- This part holds an emergency stop button and a brake release button behind the front wall of an AGV.
- Datum: the centre of a window in the wall, 88 × 54 mm with corners of radius 8 mm. The wall is 2 mm sheet steel, with a 3 mm plastic cover in front.
- Stop button: 13 mm to the right of the centre, for a 22 mm hole. Release button: 25 mm to the left, for a 16 mm hole.
- A 2 mm trim plate, 86 × 52 mm, lies under both. The stop button, with its backing ring, stands 23 mm above the trim plate.
- When the vehicle drives into an obstacle, its bumper must touch first. No button may therefore stand more than 8 mm outside the cover.
- Load: hard slaps on the stop button.
- 400 a year.

Trim plate, ring and button stack up to 25 mm. I put the mounting floor 17 mm behind the wall's outer face, thus 20 mm behind the cover's. The stop button then stands 5 mm proud: easy to hit, but within the 8 mm allowed.

The well is a shallow pan of 2 mm DC01. Its flat blank is a cross, laser-cut with both button holes, 22.3 and 16.3 mm. Four sides fold up by 15 mm and meet the wall's back, where they are welded.

The sides' inner faces lie 2 mm outside the window on every edge. That keeps the weld behind the wall, out of sight, and lets the trim plate drop in through the window. The sides stop short of each other, which leaves a gap of about 4 mm at each corner, so the folds don't collide and no corner needs a weld. Slaps go through the floor into all four sides. The pan is powder-coated.

The model, in CadQuery:

```python
"""Stop well."""

import cadquery as cq

PANEL_AT = (173, 168)
PANEL = (256, 54)
STOP_AT, RECESS = (270, PANEL_AT[1]), 17  # the panels are sunk, so that a contact edge meets a wall first
FRONT_PANEL_AT, FRONT_PANEL, RELEASE_X = (257, PANEL_AT[1]), (88, PANEL[1]), 232  # stop and brake release
BULK_T = 2


def folded(across, top, thickness, width, plane):
    """U-shaped sheet of that width, centred on the plane; the inside radius is one thickness."""
    bend = across / 2
    inner, outer = bend + thickness, bend + 2 * thickness
    return (
        cq.Workplane(plane)
        .moveTo(-outer, top)
        .lineTo(-outer, thickness)
        .tangentArcPoint((2 * thickness, -2 * thickness))
        .lineTo(bend, -thickness)
        .tangentArcPoint((2 * thickness, 2 * thickness))
        .lineTo(outer, top)
        .lineTo(inner, top)
        .lineTo(inner, thickness)
        .tangentArcPoint((-thickness, -thickness))
        .lineTo(-bend, 0)
        .tangentArcPoint((-thickness, thickness))
        .lineTo(-inner, top)
        .close()
        .extrude(width / 2, both=True)
    )


def button_holes(body, centre, xs):
    return (
        body.copyWorkplane(cq.Workplane("XY"))
        .pushPoints([(STOP_AT[0] - centre[0], 0)])
        .hole(22.3)  # IEC 60947-5-1
        .pushPoints([(x - centre[0], 0) for x in xs])
        .hole(16.3)
    )


def well(size):
    """A pan that is welded behind a bulkhead's window. Its floor is z = 0."""
    length, width = size
    top = RECESS - BULK_T
    return folded(length, top, BULK_T, width - BULK_T, "XZ").union(
        folded(width, top, BULK_T, length - BULK_T, "YZ")
    )


result = button_holes(well(FRONT_PANEL), FRONT_PANEL_AT, [RELEASE_X])
```
